A relay's coil pulls this part in and so moves two contact leaves. It rocks 2.7 degrees on the end of a frame 17.6 mm wide and 2 thick, between two lugs that are each 3 wide and stand 2.3 out at the frame's edges. Measured from the hinge line, the core's 10.5 mm face is centred 14.7 down, two 2 mm rivets for the leaves' carrier sit 8 down and 3.5 to each side, and a spring hook (bore 3.1, gap 2.3, wire 0.5) pulls back with 5 N at 4 up. From 16 down, live leaves come in toward this part's plane, their inner edges 8.35 from the middle, and need 3 mm of air. It carries 24 µWb at pull-in; we can't anneal, and use 500,000 a year.

Everything asked for lies in one plane, so this is a flat blank of DC01 steel, 1.5 mm thick, nickel plated. The burr goes on the side away from frame and core, so that both contact faces are clean.

Slots 3.2 mm deep take the frame's lugs with 0.2 mm of play. Between them 11.2 x 1.5 mm of steel is left, where 24 µWb makes 1.4 T. A 1 mm sheet would need 2.1 T and saturate.

The lower end tapers from 17.6 to 8 mm over its last 8.5 mm. That still covers the whole core face and keeps it clear of the leaves.

Above the hinge a tail 4 mm wide has a neck of 2 mm. The hook's 2.3 mm gap slips sideways over the 1.5 mm sheet, and the wider tail above and below the neck keeps its 3.1 mm bore in place.

CAD program (FreeCAD, mm):

```python
"""Armature. Origin on the hinge line. Its ears hang on the frame's lugs; the spring hooks round the neck of its tail. It tapers away from the leaves."""

import FreeCAD as App
import Part
from FreeCAD import Vector

SIDES = (-1, 1)
FRAME_W = 17.6
FRAME_T = 2
LUG_W = 3
ARM_T, ARM_L, ARM_TIP_W, ARM_TAPER_L, EAR_H, HINGE_PLAY = 1.5, 20.7, 8, 8.5, 2.4, 0.2
TAIL_W, TAIL_H, NECK_H, NECK_UP = 4, 6.5, 1.6, 4
RIVET_HOLE = 2.1
RIVET_X = 3.5
RIVET_DOWN = 8
NECK_W = 2
RIVETS = [(s * RIVET_X, -RIVET_DOWN) for s in SIDES]

Y = Vector(0, 1, 0)


def edges_along_y(shape):
    return [e for e in shape.Edges if abs(e.tangentAt(e.FirstParameter).y) > 0.99]


half = [(ARM_TIP_W / 2, -ARM_L), (FRAME_W / 2, ARM_TAPER_L - ARM_L), (FRAME_W / 2, EAR_H)]
outline = half + [(-x, z) for x, z in reversed(half)]
points = [Vector(x, 0, z) for x, z in outline]
plate = Part.Face(Part.makePolygon(points + points[:1])).extrude(Y * ARM_T)
plate = plate.makeFillet(0.75, edges_along_y(plate))

tail = Part.makeBox(TAIL_W, ARM_T, TAIL_H, Vector(-TAIL_W / 2, 0, 0))
tail = tail.makeFillet(0.75, [e for e in edges_along_y(tail) if e.CenterOfMass.z > TAIL_H / 2])

cutouts = []
for s in SIDES:
    notch_w = LUG_W + HINGE_PLAY
    notch_h = FRAME_T + 2 * HINGE_PLAY
    cutouts.append(
        Part.makeBox(2 * notch_w, ARM_T, notch_h, Vector(s * FRAME_W / 2 - notch_w, 0, -notch_h))
    )

    x = s * (NECK_W + NECK_H) / 2
    bottom = Vector(x, 0, NECK_UP - NECK_H / 2)
    top = Vector(x, 0, NECK_UP + NECK_H / 2)
    arc = Part.Arc(bottom, Vector(s * NECK_W / 2, 0, NECK_UP), top).toShape()
    sides = Part.makePolygon(
        [top, Vector(s * TAIL_W, 0, top.z), Vector(s * TAIL_W, 0, bottom.z), bottom]
    )
    cutouts.append(Part.Face(Part.Wire([arc] + sides.Edges)).extrude(Y * ARM_T))

for x, z in RIVETS:
    cutouts.append(Part.makeCylinder(RIVET_HOLE / 2, ARM_T, Vector(x, 0, z), Y))

result = plate.fuse(tail).removeSplitter().cut(cutouts).removeSplitter()
Part.show(result)
```
